Four of these hold an actuator's body together, so plan for 3,200 a year. Each pulls a front block toward a rear housing, with a 366 mm tube clamped between them.

Take the tube's rear end as zero. Behind it, the housing has an M8 thread 19 mm deep. Ahead of the tube, the rod passes a 9 mm hole in the front block. A 2 mm spring washer and a 6.8 mm M8 nut sit on a seat 384 mm ahead of zero. Nothing may stand out beyond the block's front face, at 402 mm.

The nut is tightened to 6 N m with anti-seize paste on the thread, about 5,000 N of pull. The actuator's thrust can add 750 N. The fitter must be able to stop the rod turning while the body is assembled. The rods are in plain view, in factory air with oil mist.

The rod is bright 304 stainless bar, 8 mm across, with an M8 thread cut 20 mm long at each end. It needs no coating beyond passivation in oil mist. The thread is the weakest section: (5,000 + 750) / 36.6 mm² = 157 MPa, which 304 carries.

The length is 412 mm: 16 in the housing, 366 along the tube and 30 in the front block. The rod therefore ends 6 mm behind the front face, and the nut still has full thread.

Two pairs of flats, 7 mm across and 10 long, start 10 mm clear of each block. A thin spanner can hold the rod near either end, both to screw it in and to tighten the nut. At the flats about 48 mm² is left, more than in the thread, so they don't weaken the rod. Both ends have a 0.5 mm chamfer.

The model, in build123d:

```python
"""Tie rod. Z = 0 is its front end, 396 mm ahead of the tube's rear end; Z runs toward the rear housing."""

from build123d import *

LEAD_IN = 0.5  # chamfer at both ends
FRONT_L = 36
BARREL_L = 366
TIE_D = 8
TIE_SET_BACK = 6
TIE_ENGAGED = 16
TIE_FLATS, TIE_FLAT_L, TIE_FLAT_GAP = 7, 10, 10
TIE_L = FRONT_L - TIE_SET_BACK + BARREL_L + TIE_ENGAGED
ON_FLOOR = (Align.CENTER, Align.CENTER, Align.MIN)
CUT = Mode.SUBTRACT
TIE_FLAT_Z = [FRONT_L - TIE_SET_BACK + TIE_FLAT_GAP + TIE_FLAT_L / 2, TIE_L - TIE_ENGAGED - TIE_FLAT_GAP - TIE_FLAT_L / 2]


def round_bar(d, z0, z1, at=((0, 0),), mode=Mode.ADD):
    with Locations(*[(x, y, z0) for x, y in at]):
        Cylinder(d / 2, z1 - z0, align=ON_FLOOR, mode=mode)


with BuildPart() as rod:
    round_bar(TIE_D, 0, TIE_L)
    chamfer(rod.edges().filter_by(GeomType.CIRCLE), LEAD_IN)
    with Locations(*[(0, side * (TIE_FLATS + TIE_D) / 2, z) for z in TIE_FLAT_Z for side in (1, -1)]):
        Box(TIE_D, TIE_D, TIE_FLAT_L, mode=CUT)

result = rod.part
```
